A camera ball tilts between the two arms of a yoke. One cover on each arm closes the turret's side and must stop the ball from rolling over and winding up its lead.

Datum: ball centre, x along the tilt axis, z up.

- The arm's outer face is at x 45. Screw holes at y ±38, z 8 and at y 0, z 58.
- Continue the yoke's outside: a sphere of radius 72 below z 0, a cylinder above it up to z 78.
- At y 0, z 40 the arm has a 5.8 mm hole. Behind it, the ball's side at x 40 has a curved groove 7 wide and 3.5 deep, which ends past the tilt range.
- The motor pushes against the stop with 5 N.
- Bearing parts and leads stand up to 17 out from the arm. A 2.5 mm lead comes down from above at x 51.
- The belly's opening is 150 across. 80 a year, for both sides.

Cover and stop can be one piece. In sintered PA12 the peg grows out of the shell at no extra cost, and the turret needs no separate pin.

The peg is 5 mm thick and reaches in to x 37.5. It enters the groove by 2.5 mm, with 1 mm left to the floor and 1 mm at each side, so it touches only at the ends. With 5 N acting about 6 mm from its root, it bends to 2.5 MPa.

The shell is 1.6 mm thick and hollow, which leaves room for the bearing parts and leads. Four 7.5 mm posts reach the arm, three for screws and one behind the peg. Screw heads sink down to 2 mm from the mating face, so short screws do. A 7 mm hole in the top passes the lead.

The shape is symmetrical fore and aft, so turned round, the same piece fits the other arm. White paint finishes it.

The model, in CadQuery:

```python
"""Turret cheek. Its peg passes through the yoke's arm into the ball's groove, so that the ball can't wind up its lead."""

import math

import cadquery as cq

FAR = 400  # reach of a cut that goes right through
TURRET_R = 72
BALL_HALF = 40
YOKE_X, YOKE_DECK, YOKE_TOP = (41, 45), (73, 78), 93
CHEEK_SCREWS = ((38, 8), (-38, 8), (0, 58))
STOP_Z = 40
STOP_D = 5
STOP_DEPTH = 2.5


def spanwise(points, d, x0, x1):
    """A cylinder along x from x0 to x1 at each (y, z) point."""
    return cq.Workplane("YZ", origin=(x0, 0, 0)).pushPoints(points).circle(d / 2).extrude(x1 - x0)


def turret_outline(inset=0.0):
    """A half ball under a drum."""
    r = TURRET_R - inset
    top = YOKE_DECK[1] - inset
    return (
        cq.Workplane("YZ")
        .moveTo(0, -r)
        .threePointArc((r * math.sqrt(0.5), -r * math.sqrt(0.5)), (r, 0))
        .lineTo(r, top)
        .lineTo(0, top)
        .close()
        .revolve(360, (0, 0, 0), (0, 1, 0))
    )


CHEEK_SEAT = 2

r, tip = STOP_D / 2, BALL_HALF - STOP_DEPTH
seat_x = YOKE_X[1]

room = turret_outline(1.6).cut(
    spanwise(CHEEK_SCREWS + ((0, STOP_Z),), 7.5, seat_x - 1, seat_x + 40)
)
outboard = cq.Workplane("XY", origin=(seat_x, 0, 0)).box(
    FAR, 2 * FAR, 2 * FAR, centered=(False, True, True)
)
peg = (
    cq.Workplane("YZ", origin=(tip, 0, STOP_Z))
    .circle(r)
    .extrude(seat_x - tip)
    .faces("<X")
    .chamfer(0.5)
)

cheek = (
    turret_outline()
    .cut(room)
    .intersect(outboard)
    .union(peg)
    .cut(spanwise(CHEEK_SCREWS, 2.5, seat_x - 1, seat_x + 40))
    .cut(spanwise(CHEEK_SCREWS, 4.8, seat_x + CHEEK_SEAT, seat_x + 40))
    .cut(
        cq.Workplane("XY", origin=(seat_x + 6, 0, YOKE_DECK[0]))
        .circle(7 / 2)
        .extrude(YOKE_TOP - YOKE_DECK[0])
    )
)

result = cheek
```
